Upper centre plate of a quadcopter frame: it joins four arms and carries a strapped 2 kg battery. From its centre, in mm: arms lie at 45, 135, 225 and 315°. Beneath each, blocks 34 × 6 sit at radii 93 and 133, with M3 threads on the arm line and 14 either side. The outer block pushes up with 164 N and the inner one pulls down with 139 N. M3-threaded posts stand at (±24.5, ±121.5) and (±87, 0). Flight boards need a central 30.5 square of M3 holes, an accessory deck a 91 square. Battery plugs at (±19.5, 96) need 10 × 21 openings, long in y, with M3 screws 16 each way. Camera-holder tabs, 2 × 7, long in y, enter at (±10.65, −118.5). Straps are 25 wide. Leads rise near (0, 51). Propellers 381 across turn at radius 355; keep 20 clear. Aerials below must not be screened. 1,000 a year.

Aerials under the plate rule out metal and carbon, so it is 2.5 mm phenolic laminate, drilled and routed from sheet. Inside corners are rounded for the cutter.

The outline follows the threads. Four lobes run out to radius 138, just past the outer blocks, and leave 355 − 190.5 − 138 = 26.5 mm to the propellers. Each lobe is 36 mm wide at its tip and widens towards the root, where the bending grows. The ends reach y = ±125 to take the end posts, and the waist is 180 mm wide for the side posts. Only 1.4 mm of plate is left outside those two holes, which is a weak spot.

Screw holes are 3.2 mm. Three strap slots, 6.5 × 32, sit at 30 mm pitch, and two more, 4 × 30, lie near the edges. Tab slots are 2.2 × 8.6 with round ends, which clear the square corners of a 2 mm tab by 0.16 mm. The tab sheet may be 0.1 mm over, and at 2.1 mm the corners still clear by 0.03 mm at each end; in a slot 8.4 mm long they would foul by 0.07 mm. The camera holders have tabs in the lower plate too, and its designer is asked for the same 2.2 × 8.6 slots. A 32 mm square window passes the leads. Six hexagonal vents and a 20 mm hole in each lobe complete the openings.

The model, in FreeCAD:

```python
"""Top plate."""

import math
import FreeCAD as App
import Part
from FreeCAD import Vector

ARM_ANGLES = (45, 135, 225, 315)
ROOT_CLAMPS = (93, 133)  # the blocks, from the centre along the arm; the outer one has a third screw
PLATE_T = 2.5  # this plate
THIN_T = 2  # camera-holder tabs
INSIDE_R = 1.2  # inside corners of vents and plug openings; the tab slots end in a tighter 1.1
SCREW_HOLE = 3.2  # ISO 273 fine for M3
CLAMP_PITCH = 28
HALF_LENGTH, END_HALF_W, END_FLARE, END_R = 125, 27.5, 19, 4
WAIST_HALF_W, WAIST_HALF_L, WAIST_R = 90, 25, 4
NECK_HALF_W, NECK_R = 81, 8
LOBE_END, LOBE_HALF_W, LOBE_TAPER, LOBE_R = 138, 18, 6, 3
CROOK_R = 11
NOTCH_W, NOTCH_DEPTH, NOTCH_R, HORN_R = 23, 11, 7, 3
SCALLOP_W, SCALLOP_DEPTH = 26, 1.5
LOBE_WINDOW_D = 20
LOBE_WINDOW_AT = sum(ROOT_CLAMPS) / 2
STRAP_SLOT_W, STRAP_SLOT_L, STRAP_SLOT_PITCH = 6.5, 32, 30
EDGE_SLOT_W, EDGE_SLOT_L, EDGE_SLOT_X = 4, 30, 81.5
VENT_AF, VENT_PITCH, VENT_Y, VENT_ROWS = 14, 20, -44, (3, 2, 1)
WINDOW, WINDOW_Y, WINDOW_R = 32, 51, 4
PLUG_W, PLUG_L, PLUG_X, PLUG_Y, PLUG_SCREWS = 10, 21, 19.5, 96, 32  # panel-mounted battery plugs
BOARD_SQUARE = 30.5  # standard 30.5 x 30.5 M3 flight-board pattern
DECK_SQUARE = 91  # takes the accessory deck
END_STANDOFF_X, END_STANDOFF_Y, SIDE_STANDOFF_X = 24.5, 121.5, 87
CAMERA_W, CAMERA_PLAY = 19, 0.3  # standard 19 mm micro camera
TAB_Y = -118.5
TAB_SLOT_W, TAB_SLOT_L = 2.2, 8.6  # 0.2 of play across a 2 mm tab and 0.3 along it; the corners of a 2.1 mm tab still clear the ends
CLAMP_HOLES = (-CLAMP_PITCH / 2, CLAMP_PITCH / 2)
CAP_HOLES = (*CLAMP_HOLES, 0)
CHEEKS = [(i * (CAMERA_W + CAMERA_PLAY + THIN_T) / 2, TAB_Y) for i in (-1, 1)]
STRAP_SLOTS = [(i * STRAP_SLOT_PITCH, 0) for i in (-1, 0, 1)]
EDGE_SLOTS = [(i * EDGE_SLOT_X, 0) for i in (1, -1)]
PLUGS = [(i * PLUG_X, PLUG_Y) for i in (-1, 1)]


def on_arm(angle, along, across=0):
    """A point given along and across the arm at that angle."""
    c, s = math.cos(math.radians(angle)), math.sin(math.radians(angle))
    return along * c - across * s, along * s + across * c


def meet(p, p_angle, q, q_angle):
    """Where the line through p at p_angle crosses the line through q at q_angle."""
    (a, b), (c, d) = on_arm(p_angle, 1), on_arm(q_angle, 1)
    run = ((q[0] - p[0]) * d - (q[1] - p[1]) * c) / (a * d - b * c)
    return p[0] + run * a, p[1] + run * b


def square(side, y=0):
    """The corners of a mounting square on the centre line."""
    return [(i * side / 2, y + j * side / 2) for i, j in ((1, 1), (-1, 1), (-1, -1), (1, -1))]


def plate_screws(clamp, keyed):
    """The screws in one block: one each side of the arm, and in the outer block a third on the arm line, whose tip enters the arm."""
    return [(clamp, v) for v in (CAP_HOLES if clamp == keyed else CLAMP_HOLES)]


ROOT_CAP_SCREWS = [plate_screws(u, ROOT_CLAMPS[1]) for u in ROOT_CLAMPS]
ROOT_SCREWS = [p for cap in ROOT_CAP_SCREWS for p in cap]
STANDOFFS = [(i * x, y) for i in (1, -1) for x, y in ((END_STANDOFF_X, END_STANDOFF_Y), (SIDE_STANDOFF_X, 0), (END_STANDOFF_X, -END_STANDOFF_Y))]
LOBE_WINDOWS = [on_arm(a, LOBE_WINDOW_AT) for a in ARM_ANGLES]
SPARE_HOLES = [on_arm(a, ROOT_CLAMPS[0]) for a in ARM_ANGLES]
VENTS = [((k - (n - 1) / 2) * VENT_PITCH, VENT_Y - row * VENT_PITCH * math.cos(math.radians(30))) for row, n in enumerate(VENT_ROWS) for k in range(n)]


def rounded_polygon(corners):
    """A face through corners (x, y, radius)."""
    points = [Vector(x, y, 0) for x, y, _ in corners]
    arcs = []
    for i, (_, _, radius) in enumerate(corners):
        corner = points[i]
        back = (points[i - 1] - corner).normalize()
        ahead = (points[(i + 1) % len(points)] - corner).normalize()
        half = back.getAngle(ahead) / 2
        trim = radius / math.tan(half)
        middle = corner + (back + ahead).normalize() * (radius / math.sin(half) - radius)
        arcs.append((corner + back * trim, middle, corner + ahead * trim))
    edges = []
    for i, (start, middle, end) in enumerate(arcs):
        edges.append(Part.LineSegment(arcs[i - 1][2], start).toShape())
        edges.append(Part.Arc(start, middle, end).toShape())
    return Part.Face(Part.Wire(edges))


def rounded_rectangle(x, y, width, length, radius):
    """A face centred on (x, y), its length along y."""
    w, h = width / 2, length / 2
    return rounded_polygon([(x + i * w, y + j * h, radius) for i, j in ((1, 1), (-1, 1), (-1, -1), (1, -1))])


def circle(x, y, radius):
    """A round face centred on (x, y)."""
    return Part.Face(Part.Wire([Part.Circle(Vector(x, y, 0), Vector(0, 0, 1), radius).toShape()]))


def slot(x, y, length, width):
    """A round-ended face centred on (x, y), its overall length along y."""
    r, h = width / 2, length / 2
    a, b = Vector(x + r, y - h + r, 0), Vector(x + r, y + h - r, 0)
    c, d = Vector(x - r, y + h - r, 0), Vector(x - r, y - h + r, 0)
    return Part.Face(Part.Wire([
        Part.LineSegment(a, b).toShape(),
        Part.Arc(b, Vector(x, y + h, 0), c).toShape(),
        Part.LineSegment(c, d).toShape(),
        Part.Arc(d, Vector(x, y - h, 0), a).toShape(),
    ]))


def centre_plate_sketch():
    """The outline, lobe windows, strap slots, vents and tab slots."""
    arm = ARM_ANGLES[0]
    side_tip, end_tip = on_arm(arm, LOBE_END, -LOBE_HALF_W), on_arm(arm, LOBE_END, LOBE_HALF_W)
    end = (END_HALF_W, HALF_LENGTH)
    quarter = [
        (WAIST_HALF_W, WAIST_HALF_L, WAIST_R),
        (NECK_HALF_W, WAIST_HALF_L + WAIST_HALF_W - NECK_HALF_W, NECK_R),
        (*meet((NECK_HALF_W, 0), 90, side_tip, arm + LOBE_TAPER), NECK_R),
        (*side_tip, LOBE_R),
        (*end_tip, LOBE_R),
        (*meet(end_tip, arm - LOBE_TAPER, end, 90 + END_FLARE), CROOK_R),
        (*end, END_R),
    ]
    notch = [(NOTCH_W / 2, HALF_LENGTH, HORN_R), (NOTCH_W / 2, HALF_LENGTH - NOTCH_DEPTH, NOTCH_R)]
    right = [(x, -y, r) for x, y, r in reversed(quarter)] + quarter + notch
    outline = rounded_polygon(right + [(-x, y, r) for x, y, r in reversed(right)])
    scallop_r = (SCALLOP_W**2 / 4 + SCALLOP_DEPTH**2) / (2 * SCALLOP_DEPTH)
    vent_r = VENT_AF / 2 / math.cos(math.radians(30))
    vent = rounded_polygon([(*on_arm(30 + 60 * k, vent_r), INSIDE_R) for k in range(6)])
    openings = [circle(0, -HALF_LENGTH + SCALLOP_DEPTH - scallop_r, scallop_r)]
    openings += [circle(x, y, LOBE_WINDOW_D / 2) for x, y in LOBE_WINDOWS]
    openings += [slot(x, y, STRAP_SLOT_L, STRAP_SLOT_W) for x, y in STRAP_SLOTS]
    openings += [slot(x, y, EDGE_SLOT_L, EDGE_SLOT_W) for x, y in EDGE_SLOTS]
    openings += [slot(x, y, TAB_SLOT_L, TAB_SLOT_W) for x, y in CHEEKS]
    openings += [vent.translated(Vector(x, y, 0)) for x, y in VENTS]
    return outline.cut(openings)


blank = centre_plate_sketch()
windows = [rounded_rectangle(0, WINDOW_Y, WINDOW, WINDOW, WINDOW_R)]
windows += [rounded_rectangle(x, y, PLUG_W, PLUG_L, INSIDE_R) for x, y in PLUGS]
plate = blank.cut(windows).extrude(Vector(0, 0, PLATE_T))

holes = [on_arm(a, *p) for a in ARM_ANGLES for p in ROOT_SCREWS] + STANDOFFS
holes += square(BOARD_SQUARE) + square(DECK_SQUARE) + SPARE_HOLES
holes += [(x, y + j * PLUG_SCREWS / 2) for x, y in PLUGS for j in (-1, 1)]
plate = plate.cut([Part.makeCylinder(SCREW_HOLE / 2, PLATE_T + 2, Vector(x, y, -1)) for x, y in holes])

result = plate
Part.show(result)
```
